In a survey drone's nose, a laser scanner and its recorder must move as one body, isolated from the airframe by rubber dampers. Take the scanner's axis as datum. The scanner's base, 103 mm across, stands on the front, with a 1/4-20 thread at the centre and two 4 mm dowels at 44.45 mm left and right. The recorder hangs on the back by four M3 threads on 60 x 22 mm, centred 29 mm below. Four M3 dampers meet the front at 58 mm out and 39 mm up, and at 30 mm out and 86 mm up. A 20 x 14 mm pressure sensor is bonded on the back, 50 mm up. Its two 3 mm hoses come from the front, side by side at the middle, about 75 mm up. The scanner's 5 mm lead leaves its base 24 mm to the left and 28 mm up, and runs to the recorder. The nose is 148 mm wide inside. Loads may reach 2 kg at 3 g; 30 sets are built a year.

All the interfaces lie on two parallel faces, so a flat plate does the job. It is laser-cut from 2.5 mm 6061, which needs no tooling for 30 a year. The worst load is 2 kg x 3 g = 59 N over four dampers.

The outline is drawn tight round the screw places and rounded at 4 mm. That makes it 130 mm wide, which leaves 9 mm on each side for the dampers' sway.

The recorder's screws come in from the front, under the scanner's base. They are countersunk so that the scanner sits flat. The laser cuts the M3 holes with the outline, so only the four countersinks are made afterwards. The central hole is 6.8 mm and the dowel holes 4.2 mm, which gives a little play.

Three large holes, two of 34 mm and one of 26 mm, take out weight. The strip between them keeps a seat for the pressure sensor. The left 34 mm hole also passes the scanner's lead, and the 26 mm hole the sensor's hoses, so these two must stay open.

The model, in build123d:

```python
"""Scanner plate. The scanner stands on its front, the recorder on its back"""

from build123d import *

CUT = Mode.SUBTRACT
SIDES = (-1, 1)  # right, left
M3_CLEAR = 3.4
M3_SINK = 6.8
SCANNER_Z = 164
SCANNER_DOWEL_PITCH = 88.9
SCANNER_PLATE = 2.5
RECORDER_DROP = 29
RECORDER_PITCH = (60, 22)
SCANNER_MOUNTS = [(side * x, z) for x, z in ((58, 203), (30, 250)) for side in SIDES]


def recorder_spots(drop=0):
    return [(side * RECORDER_PITCH[0] / 2, way * RECORDER_PITCH[1] / 2 - drop) for side in SIDES for way in SIDES]


with BuildPart() as plate:
    with BuildSketch():
        with BuildSketch(mode=Mode.PRIVATE) as lobes:
            with Locations(*[(x, z - SCANNER_Z) for x, z in SCANNER_MOUNTS], (SCANNER_DOWEL_PITCH / 2, -6), (-SCANNER_DOWEL_PITCH / 2, -6), *recorder_spots(RECORDER_DROP)):
                Rectangle(14, 16)
        make_hull(lobes.edges())
        fillet(vertices(), 4)
        Circle(6.8 / 2, mode=CUT)  # 1/4-20 screw of the scanner
        with GridLocations(SCANNER_DOWEL_PITCH, 0, 2, 1):
            Circle(4.2 / 2, mode=CUT)
        with Locations(*[(x, z - SCANNER_Z) for x, z in SCANNER_MOUNTS]):
            Circle(M3_CLEAR / 2, mode=CUT)
        with Locations((-24, 28), (24, 28)):
            Circle(17, mode=CUT)
        with Locations((0, 72)):
            Circle(13, mode=CUT)
    extrude(amount=SCANNER_PLATE)
    with Locations(*[(*spot, SCANNER_PLATE) for spot in recorder_spots(RECORDER_DROP)]):
        CounterSinkHole(M3_CLEAR / 2, M3_SINK / 2, SCANNER_PLATE, 90)

result = plate.part
```
